At the top of a drum stand's lower post, this body holds a plastic guide bush and the hand screw that locks the sliding upper tube. Heights are taken down from the top of the bush. Its flange is 28 mm across and 2.5 mm thick, and below that it is 22.4 mm in diameter. The post, ground to 24.82 mm, ends at 4 mm and has a 10 mm window centred at 11 mm. There the M8 screw presses inward on the bush with 1,250 N, or 2,500 N when overtightened. A 3 mm pin opposite the screw, at 17 mm, is to hold post and bush. The upper tube's fitting comes down on the flange. The joint carries 42 N m. It is a visible, plated piece, 20,000 a year.

I make this a zinc die casting, because a round body with a boss comes out of the mould nearly finished. It is 32 mm tall and 34 mm across at the screw, tapering to 30.5 mm at its foot.

From below, a seat is reamed to 24.8 mm, for a press fit on the post. It is 28 mm long, to carry the bending, and ends at a 1.5 mm lip that sets the height. A recess above the lip takes the flange flush.

The boss reaches out to a radius of 24 mm, which gives the M8 thread 11.6 mm of length. At 2,500 N that is about 9 MPa over the thread's cylinder, so the zinc can be tapped directly, though it will wear sooner than a steel nut. The pin's hole is drilled through one wall on the far side, after pressing.

The part in CadQuery (millimetres):

```python
"""Height clamp. The height clamp's body, its top at z = 0 and its screw along x."""

from math import radians, tan
import cadquery as cq

DRAFT = 1.5  # on the die castings
FLARE, DRILL_POINT = tan(radians(DRAFT)), 1 / tan(radians(59))
PIN_D = 3
LOWER_SEAT = 24.8
TUBE_LEAD = 0.4
LIP_D, LIP_T = 23, 1.5  # the lip's bore and thickness; the post is pressed against it
CLAMP_D = 34
CLAMP_FOOT_D = 30.5
CLAMP_H = 32
CLAMP_SCREW_DOWN, CLAMP_PIN_DOWN, CLAMP_BOSS_R, CLAMP_BOSS_D = 11, 17, 24, 14
FLANGE_D, FLANGE_T = 28, 2.5
SCREW_D = 8
CLAMP_ABOVE = FLANGE_T + LIP_T


def turned(points):
    """A body of revolution about z from (radius, z) corners."""
    return cq.Workplane("XZ").polyline(points).close().revolve(360, (0, 0, 0), (0, 1, 0))


r = CLAMP_D / 2
clamp = turned([
    (0, 0),
    (r - CLAMP_SCREW_DOWN * FLARE, 0),
    (r, -CLAMP_SCREW_DOWN),
    (r - 0.25, -20),
    (CLAMP_FOOT_D / 2, -CLAMP_H),
    (0, -CLAMP_H),
]).faces(">Z or <Z").edges().fillet(1)

# screw boss, blended into the body
boss = (
    cq.Workplane("XZ", origin=(0, 0, -CLAMP_SCREW_DOWN))
    .polyline([(0, 0), (0, -CLAMP_BOSS_D / 2 - 1), (CLAMP_BOSS_R, -CLAMP_BOSS_D / 2), (CLAMP_BOSS_R, 0)])
    .close()
    .revolve(360, (0, 0, 0), (1, 0, 0))
    .faces(">X").edges().fillet(1)
)
clamp = (
    clamp.union(boss)
    .edges(cq.selectors.BoxSelector((14, -9, -19.5), (18, 9, -2.5), boundingbox=True))
    .fillet(1)
)

# flange recess and lip
recess = turned([
    (0, -FLANGE_T),
    (FLANGE_D / 2 + 0.35, -FLANGE_T),
    (FLANGE_D / 2 + 0.55, 1),
    (0, 1),
]).faces("<Z").edges().fillet(0.4)
lip = cq.Workplane("XY", origin=(0, 0, -CLAMP_H - 1)).circle(LIP_D / 2).extrude(CLAMP_H + 2)
clamp = clamp.cut(recess).cut(lip)

# reamed seat; the tube's chamfered end stops on the drill's cone
seat_top = -CLAMP_ABOVE - TUBE_LEAD * DRILL_POINT
seat = turned([
    (0, -CLAMP_H - 1),
    (LOWER_SEAT / 2, -CLAMP_H - 1),
    (LOWER_SEAT / 2, seat_top),
    (0, seat_top + LOWER_SEAT / 2 * DRILL_POINT),
])
screw = cq.Workplane("YZ", origin=(0, 0, -CLAMP_SCREW_DOWN)).circle(SCREW_D / 2).extrude(CLAMP_D)
pin = cq.Workplane("YZ", origin=(0, 0, -CLAMP_PIN_DOWN)).circle(PIN_D / 2).extrude(-CLAMP_D)  # fixing pin

result = clamp.cut(seat).cut(screw).cut(pin)
```
